- A camera table on a boat's mast sticks out behind a crossbar and must not quiver. Design the edge piece that stiffens it from below.
- Datum: the crossbar's aft face and the table's underside.
- The table is aluminium plate, 8 mm thick and 280 mm wide. It reaches 310 mm aft, and its two aft corners have a radius of 60 mm.
- The crossbar is a box tube, 60 mm deep from the table's underside down, with 8 mm corner radii.
- At 3 g, the camera turret and the hoop behind it bend the table by about 60 N m at the crossbar.
- Cables and nuts sit under the middle of the table and need access from below.
- Open sea air, sun and spray; water must not collect. 12 a year.

A flat 8 mm table is strong enough but springy. A rim under its edge adds depth where it counts and leaves the middle open for cables, nuts and draining.

I use a strip of 3 mm 5052, 50 mm deep, formed into a U that follows the table's edge. The two sides and the plate then work as one section. Its second moment is about 297,000 mm⁴, against 12,000 for the plate alone, so it is some 25 times stiffer. At 60 N m the lower edge sees about 10 MPa.

The sides are 310 mm long and end against the crossbar. At 50 mm deep, their lower ends still land on the bar's flat face, above its rounded corner.

The strip is laser cut and rolled to a 57 mm inside radius, so its outside matches the table's 60 mm corners. It is welded to table and crossbar, then painted.

CAD program (FreeCAD, mm):

```python
"""Aft table skirt. From the crossbar's face round the end of the table."""

import FreeCAD as App
import Part
from FreeCAD import Vector

BAR_X = 2310
BAR_W = 100
TABLE_X = (1950, 2480)
TABLE_Y = 140
TABLE_R = 60
TABLE_SKIRT = 50
SKIRT_T = 3


def rounded_block(length, half_width, radius):
    """A block from x = -length to 0, below z = 0, with its two upright edges at -length rounded."""
    block = Part.makeBox(length, 2 * half_width, TABLE_SKIRT, Vector(-length, -half_width, -TABLE_SKIRT))
    corners = [
        e for e in block.Edges
        if e.CenterOfMass.x < -length / 2 - 1 and abs(e.CenterOfMass.z + TABLE_SKIRT / 2) < 1e-3
    ]
    return block.makeFillet(radius, corners)


SKIRT_L = (BAR_X - BAR_W / 2 - TABLE_X[0], TABLE_X[1] - BAR_X - BAR_W / 2)
length = SKIRT_L[0]

outer = rounded_block(length, TABLE_Y, TABLE_R)
inner = rounded_block(length - SKIRT_T, TABLE_Y - SKIRT_T, TABLE_R - SKIRT_T)

result = outer.cut(inner)
Part.show(result)
```
